A boat recovers the vehicle by a floating line that comes out of an opening in its nose. The line's inboard end needs a strong point.

Datum: forward face of the nose bulkhead, and the vehicle's axis.
- Bulkhead: 20 mm aluminium, solid up to 298 mm above the axis, except for a 160 mm hole centred 150 mm up.
- Deck: aluminium, its top 18 mm above the axis.
- Skin opening: 228 to 530 mm ahead, 112 mm wide, on the centre line. The skin is about 250 mm up at its aft edge and 135 mm at its forward edge.
- Line: 6 mm, spliced on, breaking at 30 kN. The strong point must outlast it, pulled anywhere from level ahead to straight up.
- A line bin begins 30 mm to port of the centre line.
- The float lies in the opening until it is released. Its foam core, 64 mm wide on the centre line, begins 256 mm ahead and stands there from 98 to 223 mm up.
- Sea water; the line must not chafe.
- Needed: 6 a year.

The pull stays in the vehicle's centre plane, so one upright plate can take it. It is laser-cut from 20 mm 6061-T6 and welded to bulkhead and deck.

The eye sits 230 mm ahead and 198 mm up, at the opening's aft edge. From there a level line passes about 60 mm over the skin at the forward edge. A straight-up line doesn't clear the skin: it is 6 mm thick and reaches back to 227 mm, 1 mm behind the aft edge at 228, and the splice is thicker still. So the skin's designer is asked to cut that edge back by 10 mm over its middle 60 mm, to 218, and to round it, before the horn is made. The line then clears it by 9 mm. The eye can't move forward instead, as its rim ends 4 mm short of the float.

The hole is 16 mm. Countersinks alone wouldn't spare the splice, as it closes over the eye's rim, and a square edge there would chafe it. So the hole's mouths and the rim are all rounded to 5 mm, and the rounding runs on along the plate's outer edges to the welds. Across the eye this leaves 28 × 20 − 43 = 517 mm², and 30 kN gives 30,000 / 517 = 58 MPa.

Behind the eye the plate splits into two arms, which land above and below the bulkhead's hole, where there is metal to weld to. They are 46 and 31 mm wide at their narrowest. A straight-up pull puts 35 kN into the lower arm: 35,000 / (31 × 20 − 11) = 57 MPa in tension, with 11 mm² lost to the rounding. Bending comes on top, and welded 6061 yields at about 110 MPa, so the horn is to be proof-pulled.

CAD program (build123d, mm):

```python
"""Tow horn. The recovery line's strong point, on the centre line at the aft edge of the skin opening. A level haul clears the skin; an upright one needs that edge cut back.

The plate is drawn lying flat: x runs forward, with the bulkhead's forward face at x = 1660, y is the height above the vehicle's axis, and z is the thickness."""

from typing import NamedTuple
from build123d import *

HOOD_SEAM = 1650
WEB = 12
BULKHEAD = 20
TOW_EYE = (1890, 198)
TOW_EYE_D = 16
TOW_EYE_R = 22
TOW_EYE_ROUND = 5  # the splice turns through the hole and closes over the rim
EYE_SEAT = 298
STRIP_Z = 12


class Bore(NamedTuple):
    """A drilled hole that runs along -z of its place."""

    at: Location
    d: float
    depth: float
    tap: float = 0
    tap_depth: float = 0
    sink: float = 0
    ream: bool = False


def face_of(points):
    return Face(Wire.make_polygon(points))


def chamfered(profile):
    """(diameter, z, chamfer) corners as (radius, z) points."""
    corners, points = [Vector(p[0] / 2, p[1]) for p in profile], []
    for k, (corner, given) in enumerate(zip(corners, profile)):
        sides = (corners[k - 1], corners[(k + 1) % len(corners)])
        points += [corner + (side - corner).normalized() * given[2] for side in sides] if len(given) > 2 else [corner]
    return [(p.X, p.Y) for p in points]


def half_section(profile):
    return face_of([(r, 0, z) for r, z in chamfered(profile)])


def drill(holes, curved=False):
    """Takes the holes out of the piece that is being built; a doubly curved wall takes them as spline faces."""
    cutters = []
    for h in holes:
        mouth, lead = h.tap or h.d, max(2, h.d / 4)
        profile = [(0, lead), (h.sink + 2, lead), (h.sink + 2, 1), (mouth, (mouth - h.sink) / 2)] if h.sink else [(0, lead), (mouth, lead)]
        profile += [(h.tap, -h.tap_depth), (h.d, -h.tap_depth)] * bool(h.tap)
        profile += [(h.d, -h.depth), (0, -h.depth - 0.3 * h.d)]
        cutters.append(h.at * Rot(0, 0, 40) * Solid.revolve(half_section(profile), 360, Axis.Z))
    add([c.transform_geometry(Matrix()) for c in cutters] if curved else cutters, mode=Mode.SUBTRACT)


def plate(outline, thickness, holes=()):
    with BuildPart() as piece:
        extrude(outline, amount=thickness, dir=(0, 0, 1))
        if holes:
            drill(holes)
    return piece.part


NOSE_WALL_FORE = HOOD_SEAM + BULKHEAD / 2
BOW_DECK_Z = STRIP_Z + WEB / 2
TOW_HORN_HOLES = [Bore(Pos(*TOW_EYE, BULKHEAD), TOW_EYE_D, BULKHEAD + 2)]

x, z = TOW_EYE
with BuildSketch() as outline:
    Polygon((NOSE_WALL_FORE, BOW_DECK_Z), (NOSE_WALL_FORE + 40, BOW_DECK_Z), (x + 12, z - 16), (x + 6, z + 19), (NOSE_WALL_FORE, EYE_SEAT - 12), align=None)
    with Locations(TOW_EYE):
        Circle(TOW_EYE_R)
    with Locations((NOSE_WALL_FORE, 150)):
        SlotOverall(220, 150, mode=Mode.SUBTRACT)
    fillet([v for v in outline.vertices() if abs(v.X - x) < 20], 10)  # the arms run smoothly into the eye, and its rounding runs on along them

with BuildPart() as horn:
    add(plate(outline.sketch, BULKHEAD, TOW_HORN_HOLES))
    fillet([e for e in horn.edges().filter_by(GeomType.CIRCLE) if e.bounding_box().min.X > x - TOW_EYE_R], TOW_EYE_ROUND)

result = horn.part
```
